Inside the chest of a waiter robot, two uprights join the waist plate to the shoulder bar. They carry the arms, and with them the loaded tray. Design the upright. Datum: top of the waist plate.

- The underside of the shoulder bar, a 25 mm square tube, lies 225.5 mm up. Both ends are welded.
- The uprights stand 80 mm apart, centre to centre, side by side across the robot.
- The chest shell's frame lies against their front faces, 12.5 mm ahead of their axis. It has M6 threads at heights 103 and 183 mm, and is screwed on from behind with cap screws whose heads are 10 mm across.
- A guest leaning on the full tray bends the pair forward with 114 N m; one upright may have to take it all.
- Dry, hidden, indoors. 200 a year.

A straight piece with two welded ends is cheapest as sawn tube. I take 25 x 25 x 2 mm S235: it matches the shoulder bar, welds well and puts its front face where the frame expects it. It is cut to 225.5 mm.

A long screw through both walls would squeeze the tube. Instead, the rear wall gets 11 mm holes that let the screw heads through, and the front wall 6.6 mm holes on which they bear. The screws stay short and clamp only one wall.

Those holes make the weakest section, as they lie in the two walls that bending loads most. About 800 mm³ of modulus remains, so if one post takes all 114 N m it sees 142 MPa, roughly 60% of the yield of S235. The post is powder-coated together with the welded frame.

The part in FreeCAD (millimetres):

```python
"""Chest post."""

import FreeCAD as App
import Part
from FreeCAD import Vector

CLEAR = {3: 3.4, 4: 4.5, 5: 5.5, 6: 6.6, 8: 9}
HEAD_CLEAR = {4: 8, 6: 11}
WAIST_Z = 894
SHOULDER_Z = 1140
TUBE = 25
TUBE_WALL = 2
TUBE_CORNER = 1.5
PLATE_T = 6
WAIST_JOINT = WAIST_Z + 2
CHEST_POST_Z = WAIST_JOINT + PLATE_T
CHEST_POST_L = SHOULDER_Z - TUBE / 2 - CHEST_POST_Z
CROSSBARS = ((62, 1005), (84, 1085))


def rounded_bar(side, radius, length):
    bar = Part.makeBox(side, side, length, Vector(-side / 2, -side / 2, 0))
    return bar.makeFillet(radius, [e for e in bar.Edges if e.BoundBox.ZLength > length / 2])


def square_tube(length, wall=TUBE_WALL):
    outer = rounded_bar(TUBE, TUBE_CORNER * wall, length)
    inner = rounded_bar(TUBE - 2 * wall, (TUBE_CORNER - 1) * wall, length)
    return outer.cut(inner)


def through_both_walls(z, d):
    """A screw's head passes the wall at +y and bears on the other one."""
    shank = Part.makeCylinder(CLEAR[d] / 2, TUBE, Vector(0, -TUBE, z), Vector(0, 1, 0))
    head = Part.makeCylinder(HEAD_CLEAR[d] / 2, TUBE, Vector(0, 0, z), Vector(0, 1, 0))
    return shank.fuse(head)


post = square_tube(CHEST_POST_L)
for _, z in CROSSBARS:
    post = post.cut(through_both_walls(z - CHEST_POST_Z, 6))

result = post
Part.show(result)
```
